Guide the lower end of an electric cylinder's rod. Zero is the plane where the parked piston rests on its buffer; z is up.

- Barrel: bore 63 mm, with 10 mm keyways to radius 33.2 on ±x. The guide keys are 9.8 x 22 x 6 mm.
- Rod: 39.94 mm, with a 44.5 mm collar from z = 7.5 to 10.5. The ball nut inside is held by an M46 x 1 ring, z = 0 to 7, which screws into your piece.
- At z = 17 the rod has a hole to the nut's keyway on +y and a 3 mm grease way on -y. A grease gun reaches in from -y when parked.
- Below: a retainer 53 mm across from z = -5 down, floor at -19.2.
- Above: after 210 mm of travel, the upper buffer's face at 259.
- A switch magnet, 61 x 55 x 4 mm, rides along.

At full stroke (205 mm up) 880 N pushes the rod sideways, 313 mm above its upper bush, whose middle is at z = 271. 300 a year.

The side load wants the lowest guide as far down as possible. A skirt of 54 mm bore therefore reaches 16 mm below zero, round the retainer, and carries a 15 mm PTFE strip. That puts 73 mm between strip and bush: 880 × 313/73 = 3.8 kN, or 4 MPa on the strip. A second strip sits higher up. The body is 62 mm across, so only the strips touch the barrel's bore.

The piston is turned from 7075-T6, strong enough for the fine M46 thread and for the 3 mm of skirt left under the strip. Rod seat and strip grooves come from one chucking. The seat is about 38 mm long and stops on the rod's collar; the top at z = 49 meets the upper buffer at full travel.

Two milled pockets take the keys, each with an M3 thread. At z = 17 an M5 thread takes the set screw that keys the nut. Opposite, an M6 grease nipple sits in a 13 mm recess, clear of the barrel. The magnet has its own groove.

The part in FreeCAD (millimetres):

```python
"""Piston."""

import FreeCAD as App
import Part
from FreeCAD import Vector

EDGE = 0.5  # lead-in chamfers
KEYWAY_W, KEYWAY_TO = 10, 33.2  # two, on the sides that bear no side load
BEARING_W = 11
BEARING_Z = 189
RETAINER_Z = BEARING_Z + 2 * BEARING_W
BUFFER_T = 5
RING_THREAD = 46
RING_CORE = 45
RING_T = 7
RING_RELIEF_D, RING_RELIEF_Z, RING_RELIEF_W, RING_GAP = 46.4, 6.4, 1.6, 0.5  # the ring bears on the nut, and stays clear of the rod's end
PISTON_Z = RETAINER_Z + BUFFER_T
PISTON_D, PISTON_H = 62, 49
SKIRT_L, SKIRT_BORE = 16, 54  # it reaches down round the bearings, so that the lower strip is 73 from the rod's bush at full stroke
STRIP_W, STRIP_ROOT, STRIP_ZS = 15, 59.9, (-14.6, 25)  # PTFE guide strips
MAGNET_BORE = 55
MAGNET_T = 4
MAGNET_Z = 42
GROOVE_PLAY = 0.2
KEY_L, KEY_Z, KEY_FLOOR, KEY_R, KEY_PLAY = 22, 12.8, 27, 2.5, 0.2
NUT_PORT_Z = 17
NIPPLE_ROOM_D = 13
NIPPLE_ROOM_H = 3.5
ROD_Z = PISTON_Z + RING_T + RING_GAP
ROD_D = 40
COLLAR_H = 3
PISTON_OUT = [-SKIRT_L, (PISTON_D, PISTON_H)]
PISTON_IN = [-SKIRT_L, (SKIRT_BORE, 0), (RING_THREAD, RING_RELIEF_Z + RING_RELIEF_W), (RING_CORE, ROD_Z - PISTON_Z + COLLAR_H), (ROD_D, PISTON_H)]


def stepped(steps, side, edge=EDGE):
    """The (radius, height) line of an outside (side 1) or a bore (side -1), its standing corners chamfered."""
    z, points = steps[0], []
    radii = [d / 2 for d, _ in steps[1:]]
    for k, (d, top) in enumerate(steps[1:]):
        r = d / 2
        low = edge if k == 0 or side * (r - radii[k - 1]) > 2 * edge else 0
        high = edge if k == len(radii) - 1 or side * (r - radii[k + 1]) > 2 * edge else 0
        points += [(r - side * low, z), (r, z + low)] if low else [(r, z)]
        points += [(r, top - high), (r - side * high, top)] if high else [(r, top)]
        z = top
    return points


def turned(outside, inside):
    """A turned piece."""
    points = stepped(outside, 1) + stepped(inside, -1)[::-1]
    wire = Part.makePolygon([Vector(r, 0, z) for r, z in points + points[:1]])
    return Part.Face(wire).revolve(Vector(0, 0, 0), Vector(0, 0, 1), 360)


def groove(root, z, width, outside):
    ring = Part.makeCylinder(outside / 2 + 1, width, Vector(0, 0, z))
    return ring.cut(Part.makeCylinder(root / 2, width, Vector(0, 0, z)))


KEY_W, KEY_H = KEYWAY_W - KEY_PLAY, KEYWAY_TO - KEY_FLOOR - KEY_PLAY
KEY_POCKET = KEY_W + KEY_PLAY / 2, KEY_L + KEY_PLAY / 2


def key_pocket(side):
    width, length = KEY_POCKET
    x = KEY_FLOOR if side > 0 else -KEY_FLOOR - KEY_H
    box = Part.makeBox(KEY_H, width, length, Vector(x, -width / 2, KEY_Z - length / 2))
    return box.makeFillet(KEY_R, [e for e in box.Edges if e.BoundBox.XLength > KEY_H / 2])


piece = turned(PISTON_OUT, PISTON_IN)
for root, z, width in (*[(STRIP_ROOT, z, STRIP_W) for z in STRIP_ZS], (MAGNET_BORE, MAGNET_Z, MAGNET_T)):
    piece = piece.cut(groove(root, z, width + GROOVE_PLAY, PISTON_D))
piece = piece.cut(Part.makeCylinder(RING_RELIEF_D / 2, RING_RELIEF_W, Vector(0, 0, RING_RELIEF_Z)))
piece = piece.removeSplitter()

for side in (1, -1):
    piece = piece.cut(key_pocket(side))
    # M3 for the key's screw
    piece = piece.cut(Part.makeCylinder(3 / 2, KEY_FLOOR, Vector(side * KEY_FLOOR, 0, KEY_Z), Vector(-side, 0, 0)))

# M5 for the nut's screw, and M6 for its nipple on the other side
piece = piece.cut(Part.makeCylinder(5 / 2, PISTON_D / 2, Vector(0, PISTON_D / 2, NUT_PORT_Z), Vector(0, -1, 0)))
piece = piece.cut(Part.makeCylinder(NIPPLE_ROOM_D / 2, NIPPLE_ROOM_H, Vector(0, -PISTON_D / 2, NUT_PORT_Z), Vector(0, 1, 0)))
piece = piece.cut(Part.makeCylinder(6 / 2, PISTON_D / 2, Vector(0, NIPPLE_ROOM_H - PISTON_D / 2, NUT_PORT_Z), Vector(0, 1, 0)))

result = piece.removeSplitter()
Part.show(result)
```
